A weather box for electronics stands on a rover's deck. This piece forms its floor, front and rear. Separate ends of 2 mm sheet, 300 × 157 outside, meet it at Y ±300. Datum: middle of the underside, X forward, Z up, in mm.

- Lid and gasket lie at Z 157; M5 lid screws at X ±135, Y 0, ±140, ±280.
- Floor: M6 deck screws at X ±110, Y ±275; M6 mount studs at X −90, 100, Y ±235; 25 mm socket at X −90, Y 0.
- Rear: 22 mm sockets at Y 265, Z 50 and 105; M12 aerial at Y 112, Z 115; vents at Y ±180, Z 80, each 76 mm bore with M4 screws on a 71.5 square.
- Front: M12 lamp at Y −214, Z 133.
- It carries 4 kg, with 3 g shocks. Rain and dust. Four a year.

Rain finds seams, so floor, front, rear and both lid lips come from one blank of 2 mm 5052, with no joint along the bottom edges. The blank is laser cut with every opening in it and folded four times: the lips first, then the walls.

Matching the ends' 2 mm lets them be butt welded on at Y ±300.

The lips turn inward by 25 mm. They give the gasket a flat seat and hold pressed-in M5 nuts in 6.4 mm holes at X ±135, so the lid needs no outer flange. They also stiffen the walls' top edges, and still leave a 250 mm opening for the contents.

Inside bend radii are 2 mm. The load is small: 4 kg at 3 g is about 120 N, spread over four mounts that stand close to the four deck screws. Socket holes are 22.3 and 25.5 mm, a close fit for panel seals.

CAD program (CadQuery, mm):

```python
"""Box body. Floor, front and rear wall, with lips for the lid."""

import cadquery as cq

VENT_HOLE = 76
VENT_PITCH = 71.5
VENT_SCREWS = [(x * VENT_PITCH / 2, y * VENT_PITCH / 2) for x in (-1, 1) for y in (-1, 1)]
HYBRID_M = 25
PANEL_HOLE = 22.3
BOX_L = 300
BOX_W = 660
BOX_H = 157
BOX_T = 2
BOX_END = 30
BOX_LIP = 25
SIDE_SCREWS = [(x, y) for x in (-135, 135) for y in range(-280, 281, 140)]
BOX_SCREWS = [(x, y) for x in (-110, 110) for y in (-275, 275)]
MOUNTS = [(x, y) for x in (-90, 100) for y in (-235, 235)]
DUCT_AT = (-90, 0)
STOP_SOCKET_AT = (265, 50)
LOOM_AT = (265, 105)
FAN_AT = (180, 80)
OUTLET_AT = (-180, 80)
AERIAL_AT = (112, 115)
INDICATOR_AT = (-214, 133)
CLEAR = {3: 3.4, 4: 4.5, 5: 5.5, 6: 6.6, 8: 9, 10: 11, 12: 12.5, 16: 16.5}
CLINCH_HOLE = {5: 6.4, 6: 8.7}

width = BOX_W - 2 * BOX_END
top = cq.Workplane("XY", origin=(0, 0, BOX_H))
floor = cq.Workplane("XY", origin=(0, 0, BOX_T))
rear = cq.Workplane("YZ", origin=(BOX_T - BOX_L / 2, 0, 0))
front = cq.Workplane("YZ", origin=(BOX_L / 2, 0, 0))

inside = (
    floor.box(BOX_L - 2 * BOX_T, width, BOX_H - 2 * BOX_T, centered=(True, True, False))
    .edges("|Y")
    .fillet(BOX_T)
)
opening = top.box(BOX_L - 2 * BOX_LIP, width, 4 * BOX_T)

body = (
    cq.Workplane("XY")
    .box(BOX_L, width, BOX_H, centered=(True, True, False))
    .edges("|Y")
    .fillet(2 * BOX_T)
    .cut(inside)
    .cut(opening)
)

vents = [FAN_AT, OUTLET_AT]
vent_screws = [(at[0] + x, at[1] + y) for at in vents for x, y in VENT_SCREWS]

result = (
    body
    .copyWorkplane(top).pushPoints(SIDE_SCREWS).hole(CLINCH_HOLE[5], BOX_T)
    .copyWorkplane(floor).pushPoints(BOX_SCREWS + MOUNTS).hole(CLEAR[6], BOX_T)
    .copyWorkplane(floor).pushPoints([DUCT_AT]).hole(HYBRID_M + 0.5, BOX_T)
    .copyWorkplane(rear).pushPoints([STOP_SOCKET_AT, LOOM_AT]).hole(PANEL_HOLE, BOX_T)
    .copyWorkplane(rear).pushPoints([AERIAL_AT]).hole(CLEAR[12], BOX_T)
    .copyWorkplane(front).pushPoints([INDICATOR_AT]).hole(CLEAR[12], BOX_T)
    .copyWorkplane(rear).pushPoints(vents).hole(VENT_HOLE, BOX_T)
    .copyWorkplane(rear).pushPoints(vent_screws).hole(CLEAR[4], BOX_T)
)
```
